A micro servo needs an output member that takes 0.41 N·m from a 9-tooth pinion (module 0.5, 25° pressure angle, +0.25 shift) at 2.33:1 and turns both the horn and the position sensor. Heights are from the top of its lower bearing, which is 3 mm in bore and 2.5 mm wide; a 6 mm bore bearing spans 8.6 to 11.1 mm, the pinion's teeth 5.2 to 8.3 mm at 7.35 mm from the axis, and two wheels on the pinion's axis come within 1.98 mm of this one, between 0.2 and 1.0 mm and between 3.2 and 5.2 mm. The sensor's 2.5 mm D hole, 2.0 mm over its flat, starts at −3.4 mm and is 3 mm deep. Horns have a 25-tooth, 5.9 mm spline and an M2.5 screw, and must clear a lid that rises to 12.6 mm; side walls stand 5.6 mm from the axis. Yearly need: 200,000.

Wheel, shaft and spline are one piece of brass, so no joint in the torque path can slip or add play. Both bearing seats and the wheel are turned in one holding, which keeps them in line.

The wheel has 21 teeth and a 2.9 mm face. It is held to 10.74 mm across, 0.23 mm inside the walls. Below it the shaft narrows to 3.6 mm and clears both neighbouring wheels by 0.18 mm.

The upper seat is 6.005 mm, a press fit that locates the shaft. The lower one is 2.99 mm and slides, so the two bearings can't work against each other. The tail's flat is 0.02 mm oversize for a push fit without play, and its point finds the hole.

Under the 3.1 mm spline, a 5.2 mm neck lies just below the spline's 5.25 mm roots and gives the broach its way out. With the M2.5 thread inside, it sees 16 MPa of shear at stall.

The model, in CadQuery:

```python
"""Output gear. The top of the lower bearing is DECK_TOP, 18.5 mm up in the levels below; the model's own zero is the wheel's underside, 5.6 mm above that bearing."""

import math
import cadquery as cq

WALL, PLATE = 1.05, 0.9  # outer walls; deck and hood
BASE = 0.3
EDGE_R = 0.2
LEAD_IN = 0.3
LAST_MODULE = 0.5
PRESSURE_ANGLE = 25.0
OUTPUT_CUT = 0.015
WHEEL_D = 10.74
OUTPUT_WHEEL = dict(module=LAST_MODULE, teeth=21, shift=-0.54, outside=WHEEL_D, thinning=OUTPUT_CUT)
FACE_3 = 2.0
OUTPUT_FACE = 2.9
CUP_WEB = 0.5
TOOTH_CHAMFER = 0.1
GEAR_GAP = 0.25
OUTPUT_GAP = 0.4
END_FLOAT = 0.1
MOTOR_LONG = 15.0
MOTOR_BOSS_HIGH = 0.6
MOTOR_PINION_LONG = 1.3
PINION_SHIM = 0.1
SHAFT_ROOM = 0.35  # over the pinion, for the rotor's end play
BOARD_THICK = 0.8
SOLDER_ROOM = 1.0
POCKET_DEEP = 0.55
FLOOR = BASE + WALL
BOARD_Z = FLOOR - POCKET_DEEP + SOLDER_ROOM
DECK_UNDER = BOARD_Z + BOARD_THICK + MOTOR_LONG
THRUST_HIGH = 0.1
DECK_TOP = DECK_UNDER + PLATE
MOTOR_PINION_Z = DECK_UNDER + MOTOR_BOSS_HIGH + PINION_SHIM
HOOD_UNDER = MOTOR_PINION_Z + MOTOR_PINION_LONG + SHAFT_ROOM
GEAR_2_Z = HOOD_UNDER + PLATE + THRUST_HIGH
GEAR_3_Z = GEAR_2_Z + CUP_WEB + GEAR_GAP
OUTPUT_Z = GEAR_3_Z + FACE_3 + OUTPUT_GAP
OUTPUT_TOP = OUTPUT_Z + OUTPUT_FACE
UPPER_BEARING, LOWER_BEARING = dict(bore=6.0, outside=10.0, wide=2.5), dict(bore=3.0, outside=6.0, wide=2.5)  # MR106 and MR63ZZ
RING_STEP = 0.1
SEAT_TIGHT, SEAT_LOOSE = 0.005, 0.01  # the upper bearing is pressed on the shaft (k5) and locates it; in the lower one the shaft slides
UPPER_BEARING_Z = OUTPUT_TOP + RING_STEP
LOWER_BEARING_Z = DECK_TOP - LOWER_BEARING["wide"]
POT_FLAT = 2.0
POT_TOP = LOWER_BEARING_Z - PLATE
TIP = BASE + 34.3
SPLINE_TEETH, SPLINE_D, SPLINE_ROOT, SPLINE_LAND, SPLINE_LONG, SPLINE_CHAMFER = 25, 5.9, 5.25, 0.1, 3.1, 0.4
NECK_D, NECK_LONG = 5.2, 0.9
HORN_THREAD, HORN_CORE, HORN_THREAD_DEEP, HORN_DRILL_DEEP, HORN_SINK = 2.5, 2.05, 6.0, 8.0, 3.2  # 6.0 and 8.0 are depths, the others diameters
UPPER_STEP_D, STEM_D, TAIL_D = 7.0, 3.6, 2.5
TAIL_FLAT = POT_FLAT + 0.02  # a push fit in the potentiometer's rotor, so that it reads without play
TAIL_START, TAIL_END = POT_TOP + 0.6, POT_TOP - 2.9
TAIL_POINT = 0.8  # reaches in past the flat, and so leads that in too


def polar(r, angle):
    return r * math.cos(angle), r * math.sin(angle)


def tooth_form(gear):
    """The root and base radii of an involute gear, and half the angle of a tooth as a function of the radius."""
    module, teeth, shift, thinning = gear["module"], gear["teeth"], gear["shift"], gear["thinning"]
    alpha = math.radians(PRESSURE_ANGLE)
    base = module * teeth / 2 * math.cos(alpha)
    at_base = (math.pi / 2 + 2 * shift * math.tan(alpha) - thinning / module) / teeth + math.tan(alpha) - alpha

    def half(r):
        roll = math.acos(min(base / r, 1))
        return at_base - math.tan(roll) + roll

    return module * (teeth / 2 + shift - 1.25), base, half


def tooth_gaps(gear, face):
    """The gaps of an involute spur gear whose root lies inside its base circle, with a tooth on +x."""
    root, base, half = tooth_form(gear)
    past, pitch = gear["outside"] / 2 + 0.02, 2 * math.pi / gear["teeth"]
    radii = [base + (past - base) * f for f in (0, 0.15, 0.4, 0.7, 1)]
    near = [polar(r, half(r)) for r in radii]
    far = [polar(r, pitch - half(r)) for r in radii]
    gap = (
        cq.Workplane("XY")
        .moveTo(*polar(root, half(root)))
        .lineTo(*near[0])
        .spline(near[1:], includeCurrent=True)
        .threePointArc(polar(past, pitch / 2), far[-1])
        .spline(far[-2::-1], includeCurrent=True)
        .lineTo(*polar(root, pitch - half(root)))
        .threePointArc(polar(root, pitch / 2), polar(root, half(root)))
        .close()
        .extrude(face)
        .val()
    )
    return cq.Workplane("XY").polarArray(0, 0, 360, gear["teeth"]).eachpoint(lambda loc: gap.moved(loc))


def wheel_profile(gear, face):
    """Radius and height round a wheel's blank."""
    r = gear["outside"] / 2
    return [(r - TOOTH_CHAMFER, 0), (r, TOOTH_CHAMFER), (r, face - TOOTH_CHAMFER), (r - TOOTH_CHAMFER, face)]


def output_profile():
    """Radius and height round the output gear, from its tail to the tip of the spline; the wheel's underside is zero."""
    tail, lower, stem, upper, step = TAIL_D / 2, (LOWER_BEARING["bore"] - SEAT_LOOSE) / 2, STEM_D / 2, (UPPER_BEARING["bore"] + SEAT_TIGHT) / 2, UPPER_STEP_D / 2
    spline, neck, foot = SPLINE_D / 2, NECK_D / 2, TIP - SPLINE_LONG
    profile = [(0, TAIL_END), (tail - TAIL_POINT, TAIL_END), (tail, TAIL_END + TAIL_POINT), (tail, TAIL_START), (lower, TAIL_START + lower - tail),
               (lower, DECK_TOP + END_FLOAT), (stem, DECK_TOP + END_FLOAT), (stem, OUTPUT_Z),
               *[(r, OUTPUT_Z + z) for r, z in wheel_profile(OUTPUT_WHEEL, OUTPUT_FACE)],
               (step, OUTPUT_TOP), (step, UPPER_BEARING_Z), (upper, UPPER_BEARING_Z), (upper, foot - NECK_LONG - EDGE_R), (upper - EDGE_R, foot - NECK_LONG),
               (neck, foot - NECK_LONG), (neck, foot), (spline, foot), (spline, TIP - SPLINE_CHAMFER), (spline - SPLINE_CHAMFER, TIP), (0, TIP)]
    return [(r, z - OUTPUT_Z) for r, z in profile]


def spline_corners():
    """The serrated outline of the spline, with a land on each tooth."""
    pitch, land, r = 2 * math.pi / SPLINE_TEETH, SPLINE_LAND / SPLINE_D, SPLINE_D / 2 + 0.01
    return [polar(radius, k * pitch + angle) for k in range(SPLINE_TEETH) for radius, angle in ((r, -land), (r, land), (SPLINE_ROOT / 2, pitch / 2))]


tip = TIP - OUTPUT_Z
serrations = (
    cq.Workplane("XY", origin=(0, 0, tip))
    .circle(SPLINE_D)
    .polyline(spline_corners())
    .close()
    .extrude(-SPLINE_LONG)
)
# The flat on the tail turns the potentiometer
flat = (
    cq.Workplane("XY", origin=(TAIL_FLAT - TAIL_D / 2, 0, TAIL_END - OUTPUT_Z))
    .box(TAIL_D, TAIL_D, TAIL_START - TAIL_END - LEAD_IN, centered=(False, True, False))
)

result = (
    cq.Workplane("XZ")
    .polyline(output_profile())
    .close()
    .revolve(360, (0, 0), (0, 1))
    .cut(tooth_gaps(OUTPUT_WHEEL, OUTPUT_FACE))
    .cut(serrations)
    .faces(">Z")
    .workplane(origin=(0, 0, tip))
    .cskHole(HORN_THREAD, HORN_SINK, 90, HORN_THREAD_DEEP)
    .faces(">Z")
    .workplane(origin=(0, 0, tip))
    .hole(HORN_CORE, HORN_DRILL_DEEP)
    .cut(flat)
)
```
